A small solenoid valve, 120 g, hangs on the inside of a cap press's head wall. The head is crowded, so no driver should be needed inside it. Design an adapter that is fixed to the valve on the bench and then to the wall from outside.

Datum: the point midway between two 4.5 mm holes in the wall, which lie level and 28 mm apart. The wall is 4 mm steel.

The valve's body is 60 mm long, 27 high and 18 thick, and is centred on the datum. Two 3.3 mm holes run through its thickness, 16 mm apart and 9 mm above the datum. Its back must lie flat on the adapter, and the adapter flat on the wall, so no screw may stand out on either side.

The air is dry and the only loads are the valve's weight and the pull of its hoses. 150 a year are needed.

With the valve in place its body covers both wall holes, so the two pairs of screws have to come from opposite sides. A flat plate with four tapped holes does that: two M3 for the valve, two M4 for the wall.

The thickness follows from the screws. An M3 x 22 passes through the 18 mm valve and leaves 4 mm in the plate. An M4 x 8 passes through the 4 mm wall and also leaves 4 mm. In 5 mm plate both get 4 mm of thread and end 1 mm below the far face, so valve and wall lie flat.

The plate is 40 x 21 mm, which puts every hole's centre at least 6 mm from an edge. It is laser cut from S235, tapped and zinc plated.

To change the valve, two screws are undone outside the head, and valve and plate come away together.

The model, in FreeCAD:

```python
"""Valve plate. The origin is the datum, on the wall's inner face; y points down and z from the wall to the valve."""

import FreeCAD as App
import Part
from FreeCAD import Vector

SIDES = (1, -1)
PLATE_T = 5
VALVE_PLATE_PITCH = 28
VALVE_HOLES = [(s * 8, -9) for s in SIDES]


def pair(pitch, x=0, y=0):
    return [(x + s * pitch / 2, y) for s in SIDES]


def drill(shape, d, points):
    """Holes right through the plate."""
    return shape.cut([Part.makeCylinder(d / 2, PLATE_T + 2, Vector(x, y, -1)) for x, y in points])


rim = 6
x_max = VALVE_PLATE_PITCH / 2 + rim
y_min = VALVE_HOLES[0][1] - rim
plate = Part.makeBox(2 * x_max, rim - y_min, PLATE_T, Vector(-x_max, y_min, 0))
plate = plate.makeFillet(3, [e for e in plate.Edges if e.BoundBox.ZLength > PLATE_T / 2])
plate = drill(plate, 4, pair(VALVE_PLATE_PITCH))  # M4
plate = drill(plate, 3, VALVE_HOLES)  # M3

result = plate
Part.show(result)
```
